- A boring head slides up and down on two upright rods in front of a steel column. One of these parts holds the rods' lower ends, another their upper ends, 273 mm apart.
- Datum: the column's front face and its centreline.
- Rods: 20 mm diameter, axes 30 mm ahead of the face and 40 mm each side of the centreline, with M10 threads in their flat ends.
- The column's front plate is 6.35 mm thick and 144 mm wide, with a slot 40.2 x 6.55 mm on the centreline for locating the part.
- The motor's cowl passes 57 mm ahead of the face.
- The rods must be parallel, or the slide binds.
- Worst load: a stalled feed of 1,320 N, acting 187 mm off the cylinder's axis, tilts the slide and pushes the rods toward or away from the column.
- Wood dust, some oil.
- Quantity: 1,200 a year.

Both ends of the rods need the same support, so one shape serves above and below. It is laser-cut from 6.35 mm S235 plate and welded to the column.

A tenon 40 mm wide enters the column's slot and sets the lug's height and middle. It is 5 mm long in a 6.35 mm plate; the 1.35 mm left over takes a plug weld.

The lug is 140 mm wide, within the 144 mm front plate, and reaches out 47 mm. That leaves 17 mm of plate in front of the rods' axes and 10 mm of air to the motor's cowl.

Welding would spoil holes made beforehand, so upper and lower lugs are drilled in line on the welded column, 10.5 mm for M10 screws. That leaves the screws 0.25 mm of play all round, so the holes alone don't make the rods parallel: the slide is run to each end in turn, and the screws at that end are tightened with it there.

The tilting slide loads each lug with 1,320 x 187 / 273 = 904 N. The rods' clamped ends also bend it, which is to be tested.

CAD program (CadQuery, mm):

```python
"""Rod lug.

The origin lies midway between the rods' axes, on the lug's underside; x points away from the column, whose front face is at x = -30.
COLUMN_FRONT and GUIDE_X are places along x in the whole machine; only their difference counts here.
"""

import cadquery as cq

BED_T = 6.35
COLUMN_FRONT = -133
LUG_REACH, LUG_W, LUG_CORNER = 47, 140, 8
TENON_W = 40
TENON_SHORT = 1.35  # leaves room for the plug weld
GUIDE_X = -103
GUIDE_Y = (-40, 40)
GUIDE_HOLE = 10.5

back = COLUMN_FRONT - GUIDE_X
tenon_reach = BED_T - TENON_SHORT

tenon = cq.Workplane("XY", origin=(back - tenon_reach, 0, 0)).box(
    tenon_reach, TENON_W, BED_T, centered=(False, True, False)
)

lug = (
    cq.Workplane("XY", origin=(back, 0, 0))
    .box(LUG_REACH, LUG_W, BED_T, centered=(False, True, False))
    .edges("|Z and >X")
    .fillet(LUG_CORNER)
    .union(tenon)
    .faces(">Z")
    .workplane(origin=(0, 0, 0))
    .pushPoints([(0, y) for y in GUIDE_Y])
    .hole(GUIDE_HOLE)
)

result = lug
```
